An operator sets the height of a drop tester by hand and then tightens a clamp screw. This part is the handle for that screw.

- The screw's round head has a flat seat 16.5 mm from its axis. A radial hole in the seat is 9 mm in diameter and 15.5 mm deep.
- The handle's centre line is 11 mm in front of the clamp's face. A fixed screw head there is 2.75 mm high, and the handle must sweep over it.
- The hand pushes with up to 150 N, and 13.5 N·m is wanted at the screw.
- The joint to the head is never taken apart.
- Bare fingers hold the free end, in a dry room.

The workshop makes one of these a year.

To get 13.5 N·m from 150 N, the end must be 90 mm from the screw's axis. The seat is at 16.5 mm, so the visible bar is 73.5 mm long.

I use 10 mm bright bar at its bought size. It clears the fixed screw head by 11 − 5 − 2.75 = 3.25 mm. One end is turned to an 8.96 mm spigot, 14 mm long, and bonded into the head with retaining compound. The hole is 1.5 mm deeper, so the shoulder seats before the spigot touches the floor.

The highest stress is at the spigot: 150 N × 73.5 mm = 11 N·m, or about 156 MPa. Cold-drawn free-cutting steel carries that and turns cleanly. The free end has a 2 mm radius for the fingers, and blackening is enough protection in a dry room.

The part in OpenSCAD (millimetres):

```openscad
// Lock lever. The shoulder that meets the head's seat is z = 0, 16.5 from the screw's axis; the free end points along +z.

$fn = 96;

LEAD_IN = 0.5;
LEVER_D = 10;
LEVER_REACH = 90;
LEVER_END = 2;
LEVER_SEAT = 16.5;
LEVER_SPIGOT = 8.96;
LEVER_STUD = 14;

module lever() {
    length = LEVER_REACH - LEVER_SEAT;

    rotate_extrude()
        polygon(concat(
            [
                [0, -LEVER_STUD],
                [LEVER_SPIGOT / 2 - LEAD_IN, -LEVER_STUD],
                [LEVER_SPIGOT / 2, -LEVER_STUD + LEAD_IN],
                [LEVER_SPIGOT / 2, 0],
                [LEVER_D / 2, 0]
            ],
            [
                for (i = [0 : 24])
                    let (a = 90 * i / 24)
                    [
                        LEVER_D / 2 - LEVER_END + LEVER_END * cos(a),
                        length - LEVER_END + LEVER_END * sin(a)
                    ]
            ],
            [[0, length]]
        ));
}

lever();
```
